Needed: the driven wheel that turns one rotor of a toy quadcopter, 800,000 a year.

- Datum: the upper face of the rotor shaft's 3 mm head; z up the shaft.
- Shaft: knurled seat 2.1 mm across up to z 4.2, then a ground 2.0 mm journal, over which the wheel is fitted.
- Pinion: acetal, 10 teeth, module 0.4, 20°, profile shift +0.35, axis 12.8 mm away, from z 0.2 to 3.8.
- Bearing: a bronze flange 5 mm across, its face at z 4.9. The wheel bears up on it with the rotor's lift, 0.53 N, and needs 0.2 mm of end play.
- Room: a round housing of 12.4 mm radius; the motor's nose comes down to z 4.3.
- About 7,000 rpm; 9.0 mN m at most.
- No grease, in air from dry to humid.

PA6 suits a wheel that meshes dry with acetal and also rubs on a bronze flange. Its drawback is swelling, so I mould the teeth with a shift of −0.50 where −0.35 would match the pinion. That makes the radius 0.06 mm small, and damp air brings it back.

The centre distance gives 54 teeth and a tip diameter of 21.9 mm, which clears the housing. A 2 mm face is enough, as 9.0 mN m at 10.8 mm is only 0.8 N on the teeth. Between rim and hub the web thins to 0.8 mm and has six 4.5 mm holes to save mass.

The hub is 4.7 mm long: it starts on the shaft's head and ends 0.2 mm below the flange. Its 2.01 mm bore passes over the journal and then presses onto the knurl. Teeth and bore are cut in one mould half so that they run true.

CAD program (CadQuery, mm):

```python
"""Main gear. z = 0 is the lower face of the toothed rim, 1 mm above the shaft's head; TUBE_FOOT, SHAFT_Z and GEAR_Z are heights in the whole craft."""

import math
import cadquery as cq

RIB_DRAFT = 0.6
TUBE_FOOT = 66.6
MODULE = 0.4
GEAR_TEETH = 54
SHIFT = 0.35
BACKLASH = 0.1
GEAR_SHIFT = -SHIFT - 0.15  # the nylon wheel is moulded small, and swells to size in the air
SHAFT_Z = 61.2
KNURL_D = 2.1
GEAR_BORE = KNURL_D - 0.09
GEAR_Z, GEAR_FACE, GEAR_HUB, GEAR_HOLES, GEAR_WEB = 62.2, 2, 4.4, 6, 0.8
BUSH_T = 0.5
END_PLAY = 0.2  # at each bush


def tan(degrees):
    return math.tan(math.radians(degrees))


def sin(degrees):
    return math.sin(math.radians(degrees))


def cos(degrees):
    return math.cos(math.radians(degrees))


def post(x, y, root, tip, d, draft=RIB_DRAFT):
    """An upright boss, or the pin that cores a hole: d across at its tip, wider toward its root."""
    h = abs(tip - root)
    way = cq.Vector(0, 0, math.copysign(1, tip - root))
    return cq.Workplane(obj=cq.Solid.makeCone(d / 2 + h * tan(draft), d / 2, h, cq.Vector(x, y, root), way))


def gear_outline(teeth, shift):
    """Involute teeth at 20 degrees, with one tooth on +x."""
    pitch = MODULE * teeth / 2
    base, tip, root = pitch * cos(20), pitch + MODULE * (0.9 + shift), pitch - MODULE * (1.25 - shift)

    def involute(r):
        a = math.acos(min(base / r, 1))
        return math.degrees(math.tan(a) - a)

    def half(r):
        thickness = MODULE * (math.pi / 2 + 2 * shift * tan(20)) - BACKLASH / 2
        return math.degrees(thickness / (2 * pitch)) + involute(pitch) - involute(r)

    def at(r, angle):
        return (r * cos(angle), r * sin(angle))

    radii, step = (root, (root + tip) / 2, tip), 360 / teeth
    outline = cq.Workplane("XY").moveTo(*at(root, -half(root)))
    for k in range(teeth):
        middle = 360 * k / teeth
        rise, fall = [at(r, middle - half(r)) for r in radii], [at(r, middle + half(r)) for r in radii[::-1]]
        outline = (
            outline.threePointArc(rise[1], rise[2])
            .lineTo(*fall[0])
            .threePointArc(fall[1], fall[2])
            .lineTo(*at(root, middle + step - half(root)))
        )
    return outline.close()


GEAR_HUB_TOP = TUBE_FOOT - BUSH_T - END_PLAY - GEAR_Z

rim = MODULE * GEAR_TEETH / 2 - 1.8
gear = gear_outline(GEAR_TEETH, GEAR_SHIFT).extrude(GEAR_FACE)
for z, way in ((0, -1), (GEAR_FACE, 1)):
    gear = gear.cut(post(0, 0, z, GEAR_FACE / 2 + way * GEAR_WEB / 2, 2 * rim, 3))
for z in (GEAR_HUB_TOP, SHAFT_Z - GEAR_Z):
    gear = gear.union(post(0, 0, GEAR_FACE / 2, z, GEAR_HUB))
gear = gear.faces(">Z").workplane(origin=(0, 0, 0)).polarArray(5.6, 0, 360, GEAR_HOLES).hole(2 * 2.25)
gear = gear.faces(">Z").workplane(origin=(0, 0, 0)).hole(GEAR_BORE)  # slides over the shaft's journal
gear = gear.faces("<Z").edges(cq.selectors.RadiusNthSelector(0)).chamfer(0.3)

result = gear
```
